Front corner post of a floor-standing cabinet. Sizes in mm: x outward from the middle plane, y from the rear face, z from the floor.

- Base: floor at z 54, M4 stud at x 167, y 462. Its front flange lies against y 473 up to z 116.
- Condenser plate behind y 471.5: M4 at x 161, z 110 and 415.
- Deck ear behind y 471.5: M4 at x 169, z 437; about 30 N.
- Front panel: bosses end at y 486, x 171, z 462 and 570; 3.5 screws from behind.
- Filter: 10 mm magnets land on y 473 at x 168, z 150 and 380. A peg hangs at x 173, z 263; it tapers from 1.8 × 12 at its root to 1.4 × 11.6 where it enters the post.
- Side panel: slides 12 forward onto the post. Slots 2 × 13 at x 183.25, z 270, 435 and 565, in a 1 mm rib ending at y 449.5.
- The mirrored post has a tank inward of x 162, above z 423.
- Dry indoor air. 3,000 a year.

The magnets need steel, and the neighbours meet the post on several planes, so one bent sheet suits it: galvanised, 1.5 mm, punched and folded.

An outer web at x 184 runs the full height. Its front flange lies at y 473 below, for base, filter and condenser, and at y 486 above, to meet the front panel's bosses. A 4 mm gap at z 447 to 451 separates the two flanges, so that each bends freely. Both keep outside x 162 where the mirrored post has its tank.

Three tongues on the web's rear edge hold the side panel. They are 12 high and 10 long, and narrow towards their tips so that the panel finds them. At 1.5 thick in a 2.0 slot they leave 0.5 for powder and error.

A short foot takes the base's stud. A 2.5 × 12 slot carries the filter's peg.

The model, in CadQuery:

```python
"""Left post."""

import cadquery as cq

POST_T, BASE_T = 1.5, 2  # sheet gauges
BASE_Z = 52
BASE_FRONT = 475
FLOOR = BASE_Z + BASE_T
POST_FRONT, POST_X, POST_TOP = BASE_FRONT - BASE_T, 184, 586
POST_IN, POST_UPPER, POST_STEP, POST_UPPER_X = POST_FRONT - POST_T, 486, 449, 162  # its upper flange stands nearer the front panel
TENON_Z = (270, 435, 565)
TENON_L = 10
TENON_H = 12
TENON_LEAD = 2
DECK_Z = 425
CLEAR = {3: 3.4, 4: 4.5, 5: 5.5, 6: 6.6, 8: 8.5}
FRONT_REAR = 450.5
GRILLE_Z = 263
PEG_X = 173
PEG_H = 12
COIL_X = 150
COIL_SCREW_X = 161
POST_STUD = (167, 462)
PANEL_SCREWS = [(171, z) for z in (462, 570)]
M4 = {
    "coil low": (COIL_SCREW_X, 110),
    "coil high": (COIL_SCREW_X, 415),
    "deck": (169, 437),
}


def angle(front, inner_x, lo, hi):
    """An upright bent strip, with an inner radius of one thickness."""
    t = POST_T
    return (
        cq.Workplane("XY", origin=(0, 0, lo))
        .moveTo(POST_X, FRONT_REAR)
        .lineTo(POST_X, front - 2 * t)
        .tangentArcPoint((POST_X - 2 * t, front), relative=False)
        .lineTo(inner_x, front)
        .lineTo(inner_x, front - t)
        .lineTo(POST_X - 2 * t, front - t)
        .tangentArcPoint((POST_X - t, front - 2 * t), relative=False)
        .lineTo(POST_X - t, FRONT_REAR)
        .close()
        .extrude(hi - lo)
    )


def make_right_post():
    rear, lower_top, upper_low = FRONT_REAR, POST_STEP - 2, POST_STEP + 2
    post = angle(POST_FRONT, COIL_X, FLOOR + 6, lower_top)
    bridge = (
        cq.Workplane("XY")
        .box(POST_T, POST_FRONT - 3 - rear, upper_low - lower_top, centered=False)
        .translate((POST_X - POST_T, rear, lower_top))
    )
    post = post.union(bridge).union(angle(POST_UPPER, POST_UPPER_X, upper_low, POST_TOP))

    for z in TENON_Z:  # the side panel slides forward onto them
        tenon = (
            cq.Workplane("YZ", origin=(POST_X - POST_T, 0, z))
            .polyline([
                (rear, TENON_H / 2),
                (rear - TENON_L / 2, TENON_H / 2),
                (rear - TENON_L, TENON_H / 2 - TENON_LEAD),
                (rear - TENON_L, TENON_LEAD - TENON_H / 2),
                (rear - TENON_L / 2, -TENON_H / 2),
                (rear, -TENON_H / 2),
            ])
            .close()
            .extrude(POST_T)
        )
        post = post.union(tenon)

    foot = (
        cq.Workplane("YZ", origin=(COIL_X, 0, 0))
        .moveTo(455, FLOOR)
        .lineTo(POST_FRONT - 2 * POST_T, FLOOR)
        .tangentArcPoint((POST_FRONT, FLOOR + 2 * POST_T), relative=False)
        .lineTo(POST_FRONT, FLOOR + 10)
        .lineTo(POST_IN, FLOOR + 10)
        .lineTo(POST_IN, FLOOR + 2 * POST_T)
        .tangentArcPoint((POST_FRONT - 2 * POST_T, FLOOR + POST_T), relative=False)
        .lineTo(455, FLOOR + POST_T)
        .close()
        .extrude(POST_X - 4 - COIL_X)
    )
    post = post.union(foot)

    # room for the tank
    notch = (
        cq.Workplane("XY")
        .box(POST_UPPER_X - COIL_X, POST_T, lower_top - DECK_Z + 2, centered=False)
        .translate((COIL_X, POST_IN, DECK_Z - 2))
    )
    lower_flange = cq.Workplane("XZ", origin=(0, POST_FRONT, 0))
    upper_flange = cq.Workplane("XZ", origin=(0, POST_UPPER, 0))
    return (
        post.cut(notch)
        .cut(lower_flange.pushPoints(list(M4.values())).circle(CLEAR[4] / 2).extrude(POST_T))
        .cut(upper_flange.pushPoints(PANEL_SCREWS).circle(CLEAR[4] / 2).extrude(POST_T))
        .cut(cq.Workplane("XY", origin=(*POST_STUD, BASE_Z)).circle(CLEAR[4] / 2).extrude(5))
        .cut(lower_flange.center(PEG_X, GRILLE_Z).rect(2.5, PEG_H).extrude(POST_T))
    )


result = make_right_post().mirror("YZ")
```
